We need the plate that closes the outer side of a track unit and holds both axles' outer bearings. Sizes are in mm from midway between the axles, y up.

The bearings sit at x ±225 in housings with a 54 spigot and a 68 square flange, slotted for four M4 on 44 (x) by 54 (y). The housing at −225 must shift 3 outward and 6 inward to tension the belt. Its jack takes two M3 at x −179, y ±6.5. Each housing brings up to 440 N upward and 550 N lengthwise.

Cross pieces behind the plate take M4 screws: x −125, −45, 35, 115 at y 26, 10, −43, −61; x −150, −75, 0, 75 at y −61; x 153 at y 43, −61.

A flipper sweeps past 10 mm outside, and the belt's inside runs 75 from the axle line. Expect dust and knocks. Two a year.

Forces are small for a plate this size: 440 N and 550 N at right angles make 704 N, which on the fixed bearing's 54 mm seat, 5 mm thick, is 2.6 MPa. What counts is holding the bearings in place and giving the screws enough thread, so I use 5 mm 6061, laser-cut, routed from both faces and drilled in a jig. A laser's edge is too rough to seat a spigot, so it leaves both bearing holes 1 mm small and the router takes them to size, +0.05/0.

The fixed bearing gets a round 54 mm hole. The other gets the same hole drawn out by 9 mm, so its housing can slide and then be clamped. There the four M4 hold it by friction: at 2 kN each and a coefficient of 0.15 that is 1.2 kN against the 704 N, and the jack backs them against the belt's pull. Shifted more than 1 mm outward or 4 mm inward, the 68 mm flange no longer covers this hole, and at the ends of the travel a gap of 2 by 20 mm would let dust in. The flange's slots open into the hole too, by up to 1.4 mm beside the washers. So I have gap and slots closed with a bead of silicone once the belt is tensioned and the housing clamped. Before the housing is shifted again the bead is cut away, so that none gets under the flange and spoils its grip, and afterwards a new one is laid. Both rims have a 0.5 mm lead-in on the outside for the spigots. The M4 and M3 threads go through the full 5 mm.

Twelve pockets, 3.5 mm deep in the inner face, take out weight between the screw lines and leave 1.5 mm of skin against dust. They keep clear of every tapped hole. The 22 cross-piece screws are countersunk, so their heads stay out of the flipper's way. The rounded ends, 67 mm in radius, lie 8 mm inside the belt; with the housing at −225 fully inward, 2 mm are left at that end.

CAD program (build123d, mm):

```python
"""Outer plate."""

import math
from build123d import *

WHEELBASE = 450
LEAD_IN = 0.5
EDGE_BREAK = 0.3  # on the cut edges that a hand meets
PLATE_R, PLATE_T = 67, 5
COLUMN_X = (-125, -45, 35, 115)
COLUMN_Y = (26, 10, -43, -61)
BAR = 12
BAR_X = (-150, -75, 0, 75)
BAR_Y = BAR / 2 - PLATE_R
BRACKET_X = 153
BRACKET_OUTER_Y = (43, BAR_Y)
TAKE_UP = (-3, 6)  # travel of the idler axle along X, from taut to slack
POCKET_DEPTH = 3.5  # in the inner face
OUTER_POCKETS = ((-186, -132, 16, 60), (-186, -132, -50, -16), (-174, -132, -50, 60), (-118, -52, -50, 60), (-38, 28, -50, 60), (42, 108, -50, 60), (122, 145, -50, 60), (161, 188, -60, 60),
                 (194, 246, 38, 58), (194, 246, -58, -38), (263, 283, -22, 22), (-246, -192, 38, 58), (-246, -192, -58, -38), (-283, -263, -22, 22))  # from X, to X, from Y, to Y
POCKET_R = 7
JACK_L = 10
JACK_BOLTS, JACK_GAP = ((0, 6.5), (0, -6.5)), TAKE_UP[1] + 1
HOUSING_D = 54
HOUSING_BOLTS = (44, 54)
HOUSING_SQUARE = 68
CLEARANCE = {3: 3.4, 4: 4.5, 5: 5.5, 6: 6.6}
SUNK_HEAD = 2.24  # ISO 10642, times the thread


def polar(radius, angle):
    return radius * math.cos(math.radians(angle)), radius * math.sin(math.radians(angle))


def grid(across, up, x=0, y=0):
    return [(x + i * across / 2, y + k * up / 2) for i in (-1, 1) for k in (-1, 1)]


OUTER_JACK = (HOUSING_SQUARE / 2 + JACK_GAP + JACK_L / 2 - WHEELBASE / 2, 0)
OUTER_JACK_BOLTS = [(OUTER_JACK[0] + x, OUTER_JACK[1] + y) for x, y in JACK_BOLTS]
OUTER_SCREWS = [(x, y) for x in COLUMN_X for y in COLUMN_Y] + [(x, BAR_Y) for x in BAR_X] + [(BRACKET_X, y) for y in BRACKET_OUTER_Y]


def turned(*corners):
    """Half section for a revolve about Z, from corners (diameter, z) or (diameter, z, chamfer)."""
    points = []
    for before, here, after in zip(corners[-1:] + corners[:-1], corners, corners[1:] + corners[:1]):
        at = Vector(here[0] / 2, here[1])
        points += [at + (Vector(n[0] / 2, n[1]) - at).normalized() * here[2] for n in (before, after)] if len(here) > 2 else [at]
    return Plane.XZ * Face(Wire.make_polygon(points))


def sunk(d, depth, below=0):
    """A countersunk clearance hole, down from its mouth; the head lies this far below it."""
    mouth = SUNK_HEAD * d + 2 * below
    return Solid.revolve(turned((0, 0), (mouth, 0), (CLEARANCE[d], (CLEARANCE[d] - mouth) / 2), (CLEARANCE[d], -depth), (0, -depth)), 360, Axis.Z)


def flat_faces(piece):
    """The underside and the top of a plate."""
    faces = piece.faces().sort_by(Axis.Z)
    return faces[0], faces[-1]


def loop(x0, r0, x1, r1):
    """The line round two circles on the X axis."""
    lean = math.degrees(math.acos((r0 - r1) / (x1 - x0)))
    a, b = Vector(x0, 0) + Vector(polar(r0, lean)), Vector(x1, 0) + Vector(polar(r1, lean))
    low = lambda p: Vector(p.X, -p.Y)
    return Wire([Edge.make_line(low(a), low(b)), Edge.make_three_point_arc(low(b), (x1 + r1, 0), b), Edge.make_line(b, a), Edge.make_three_point_arc(a, (x0 - r0, 0), low(a))])


def idler_slot(d, x=0, y=0):
    """A slot over the idler's take-up, round a point that is measured from its axle."""
    return Pos(x - WHEELBASE / 2, y) * Face(loop(TAKE_UP[0], d / 2, TAKE_UP[1], d / 2))


def pockets(boxes):
    with BuildSketch() as outline:
        for x0, x1, y0, y1 in boxes:
            with Locations(((x0 + x1) / 2, (y0 + y1) / 2)):
                RectangleRounded(x1 - x0, y1 - y0, POCKET_R)
    return outline.sketch


with BuildPart() as plate:
    with BuildSketch():
        SlotCenterToCenter(WHEELBASE, 2 * PLATE_R)
        add(idler_slot(HOUSING_D), mode=Mode.SUBTRACT)  # what the housing's flange leaves open is sealed with silicone after tensioning
        with Locations((WHEELBASE / 2, 0)):
            Circle(HOUSING_D / 2, mode=Mode.SUBTRACT)
    extrude(amount=PLATE_T)
    chamfer([edge for seat_rim in plate.faces().sort_by(Axis.Z)[-1].inner_wires() for edge in seat_rim.edges()], LEAD_IN)
    chamfer([edge for face in flat_faces(plate) for edge in face.outer_wire().edges()], EDGE_BREAK)
    extrude(pockets(OUTER_POCKETS), POCKET_DEPTH, mode=Mode.SUBTRACT)
    with Locations(grid(*HOUSING_BOLTS, WHEELBASE / 2) + grid(*HOUSING_BOLTS, -WHEELBASE / 2)):
        Hole(2)  # M4
    with Locations(OUTER_JACK_BOLTS):
        Hole(1.5)  # M3
    with Locations([(x, y, PLATE_T) for x, y in OUTER_SCREWS]):
        add(sunk(4, PLATE_T), mode=Mode.SUBTRACT)

result = plate.part
```
